Needed: the hollow rotor shaft of a robot joint, 400 a year. It turns at up to 3,030 rpm and carries 1.4 N m at peak. Distances run rearward from its front end face.

- Wave generator: bore 25.01 mm over the first 1.5 mm, held by three M2 screws on an 18 mm circle. It pushes rearward with up to 111 N.
- Lip seal for 25 mm, from 2.5 to 5.5.
- Front bearing 25 × 32 × 4, from 6.5 to 10.5.
- Magnet ring: bore 30 mm, from 21 to 37, bonded.
- Rear bearing 15 × 21 × 4, from 41 to 45. It takes the thrust.
- Brake disc: floats lengthwise from 45.7 on, driven by a bore 14.35 mm across two flats.
- Encoder ring: M14 × 0.5 thread, 3 mm long, ending at 55.8.
- Bearing 8 × 12 × 3.5 inside the rear end.
- A tube of 9.525 mm, which turns with the joint's output, passes right through. From 52.3 on it is turned down to 8 mm, and runs in that last bearing.

The bearing inside the rear end needs a 12 mm bore right under an M14 thread. At the thread's relief, 13.3 mm across, only 0.65 mm of wall is left. That calls for steel, so I turn the shaft from 42CrMo4.

The diameters step up from both ends to the magnet seat, so each part slides on from its own side. The front journal is 25 mm for generator, seal and bearing alike, and a 27 mm shoulder stops the bearing. The magnet seat is 29.96 mm, with a 32 mm collar in front of the ring. A 17 mm shoulder at 41 passes the generator's thrust into the rear bearing.

Two flats, 14.2 mm across, are milled on the 15 mm rear part. They drive the brake disc with 0.15 mm of play, so it can float. The through bore is 10.2 mm, which clears the tube by 0.34 mm all round.

The model, in build123d:

```python
"""Rotor shaft, large. Its front end face lies at z = 0.5, and rearward is -z."""

import math
from types import SimpleNamespace as Sizes
from build123d import *

PITCH = {2: 0.4, 2.5: 0.45, 3: 0.5, 4: 0.7, 5: 0.8, 8: 1, 12: 1, 16: 1}
TAP_DRILL = {2: 1.6, 2.5: 2.05, 3: 2.5, 4: 3.3, 5: 4.2, 8: 7, 12: 11, 16: 15}
BOND = 0.04
CLOSE = 0.01
LEAD = 0.4  # lead-in chamfers and broken edges
HAT = 1.5
PLATE = 3
FLANGE = 3
REAR_WALL = 3
SHAFT_BORE = 10.2
REAR_BEARING, TUBE_BEARING = (15, 21, 4), (8, 12, 3.5)
BEARING_SHOULDER = -6
BOSS_D = 24
SHAFT_END = -0.8
SHAFT_THREAD, SHAFT_RELIEF, SHAFT_FLATS, FLATS_END = (14, 3), (13.3, 1.1), 14.2, -1.5  # diameter and length; across the flats on which the brake disc floats, and their end from the housing's back
SPACER = 4.5
BOARD = 1.6
THREE = (0, 120, 240)
DRIVERS = {"large": Sizes(d=54, circle=45, lead=3.7, lead_hole=4.2, lead_at=21.5, pads_at=23, wire_pitch=5.4, wire_hole=1.75, socket_at=14.5),  # motor leads of 3 x 1 mm2 and 3 x 0.5 mm2
           "small": Sizes(d=44, circle=34, lead=3, lead_hole=3.6, lead_at=16, pads_at=17.5, wire_pitch=4.6, wire_hole=1.15, socket_at=10.5)}


def module(**sizes):
    """A module's sizes, with the stations along its axis that follow from them."""
    m = Sizes(**sizes)
    m.board = DRIVERS[m.driver]
    m.hat_back = -m.ring - HAT
    m.plate_back = m.hat_back - PLATE
    m.stack_front = m.plate_back + 0.5 - m.winding
    m.stack_back = m.stack_front - m.stack
    m.floor = m.stack_back - m.winding - 0.5
    m.back = m.floor - REAR_WALL
    m.brake_back = m.back - m.brake_width
    m.board_front = m.brake_back - SPACER
    m.board_back = m.board_front - BOARD
    m.seat_depth = FLANGE + m.housing_screw[0] + 1 - m.plate_back
    m.tube_front = m.top - 1.5
    m.radial_output = [a for a in m.radial_output if a not in m.dowel_angles]
    return m


LARGE = module(
    name="large", shell=82, seat=75, seam=19, band_at=8.75, band=7.5, radial=(3, 8), radial_fixed=range(0, 360, 30), radial_output=range(15, 360, 30),
    gear=20, ratio=100, flexspline=51, spline=67, ring=13, spline_top=5.5, top=12.5, generator_circle=18,
    housing_screw=(3, 12), housing_circle=69, spline_screw=(4, 8), spline_circle=58.5, spline_turn=0, link_screw=(4, 10), link_circle=62, lip=4,
    dowel=(4, 16), dowel_circle=60, dowel_angles=(75, 195), passage=19,
    stator=58, gap=38, stack=16, winding=3.5, can=61.5, magnet_seat=30, bearing=(25, 32, 4), bearing_name="6705", brake=52, brake_width=11, brake_torque=1.0,
    board_screw=20, driver="large", cap=74, cap_at=41, dome=8, rated=60, peak=105, speed=180, motor_torque=0.8)


def bevelled(points):
    """A closed outline; a third number on a point chamfers that corner."""
    out = []
    for before, here, after in zip([points[-1], *points], points, [*points[1:], points[0]]):
        for other in (before, after) if len(here) > 2 else (here,):
            share = here[2] / math.dist(here[:2], other[:2]) if len(here) > 2 else 0
            out.append((here[0] + (other[0] - here[0]) * share, here[1] + (other[1] - here[1]) * share))
    return out


def half_section(points, plane=Plane.XZ):
    """The sketch of a turned shape from its (radius, z) corners."""
    return plane * Face(Wire.make_polygon(bevelled(points)))


def annulus(bore, outside, low, high, edge=0):
    """Corners of a plain ring."""
    return [(r, z, edge)[:3 if edge and r else 2] for r, z in ((bore / 2, low), (outside / 2, low), (outside / 2, high), (bore / 2, high))]


def polar(radius, angle, z=0):
    return radius * math.cos(math.radians(angle)), radius * math.sin(math.radians(angle)), z


def mouth(at, out):
    """Where a hole starts or a screw bears; its z points out of the work."""
    return Plane(origin=at, z_dir=out).location


def bolt_circle(circle, angles, z, out=1, turn=0):
    return [mouth(polar(circle / 2, a + turn, z), (0, 0, out)) for a in angles]


def holes(places, d, depth, tap=False, through=True, sink=0, bore=None, ream=False):
    """One pattern of holes. tap: d is the thread; sink: a countersink's diameter; bore: a counterbore's diameter and depth."""
    return Sizes(places=list(places), d=d, depth=depth, tap=tap, through=through, sink=sink, bore=bore, ream=ream)


def tapped(places, thread, engaged):
    """Blind threads for screws that go in so far."""
    return holes(places, thread, round(engaged + 1.6 * PITCH[thread], 1), tap=True, through=False)


def drilled_depth(pattern):
    """A blind thread's drill goes on past the tap."""
    return round(pattern.depth + 1.7 * PITCH[pattern.d], 1) if pattern.tap and not pattern.through else pattern.depth


def drill(*patterns):
    """Cuts patterns of holes in the part being built."""
    for p in patterns:
        side = [(0, 0.6), (p.d / 2, 0.6), (p.d / 2, -p.depth), (0, -p.depth)]
        if p.sink:
            side[:2] = [(0, 1.5), (p.sink / 2 + 1.5, 1.5), (p.d / 2, (p.d - p.sink) / 2)]
        if p.bore:
            side[1:2] = [(p.bore[0] / 2, 0.6), (p.bore[0] / 2, -p.bore[1]), (p.d / 2, -p.bore[1])]
        if p.tap and not p.through:
            side[-1:] = [(TAP_DRILL[p.d] / 2, -p.depth), (TAP_DRILL[p.d] / 2, -drilled_depth(p)), (0, -drilled_depth(p) - 0.3 * TAP_DRILL[p.d])]
        with Locations(*p.places):
            add(Solid.revolve(half_section(side), 360, Axis.Z), mode=Mode.SUBTRACT)


def rotor_shaft_profile(m):
    journal, collar, end, rear = m.bearing[0] / 2, max(m.bearing[0], m.magnet_seat) / 2 + 1, m.brake_back + SHAFT_END, REAR_BEARING[0] / 2
    abutment, tube, (thread, length) = BEARING_SHOULDER - m.bearing[2], (TUBE_BEARING[1] - CLOSE) / 2, SHAFT_THREAD
    step = [(collar, m.stack_front + 1.5), (journal + 1, m.stack_front + 1.5)] if collar > journal + 1 else []
    return [(tube, end, 0.2), (thread / 2, end, 0.35), (thread / 2, end + length), (rear, end + length, 0.2), (rear, m.floor), (rear + 1, m.floor), (rear + 1, m.stack_back), ((m.magnet_seat - BOND) / 2, m.stack_back, LEAD),
            ((m.magnet_seat - BOND) / 2, m.stack_front), (collar, m.stack_front), *step, (journal + 1, abutment), (journal, abutment), (journal, 0.5, LEAD),
            (SHAFT_BORE / 2, 0.5, 0.3), (SHAFT_BORE / 2, end + TUBE_BEARING[2] + 0.5), (tube, end + TUBE_BEARING[2] + 0.5)]


def rotor_shaft_holes(m):
    return [tapped(bolt_circle(m.generator_circle, THREE, 0.5), 2, 9 - m.spline_top)]


def shaft_relief(m):
    """Where the thread's relief begins and ends."""
    shoulder = m.brake_back + SHAFT_END + SHAFT_THREAD[1]
    return shoulder - SHAFT_RELIEF[1], shoulder


m = LARGE

with BuildPart() as shaft:
    revolve(half_section(rotor_shaft_profile(m)), Axis.Z)
    revolve(half_section(annulus(SHAFT_RELIEF[0], BOSS_D, *shaft_relief(m))), Axis.Z, mode=Mode.SUBTRACT)
    with BuildSketch(Plane.XY.offset(m.back + FLATS_END)):
        Rectangle(BOSS_D, BOSS_D)
        Rectangle(BOSS_D, SHAFT_FLATS, mode=Mode.SUBTRACT)
    extrude(amount=-m.brake_width, mode=Mode.SUBTRACT)
    drill(*rotor_shaft_holes(m))

result = shaft.part
```
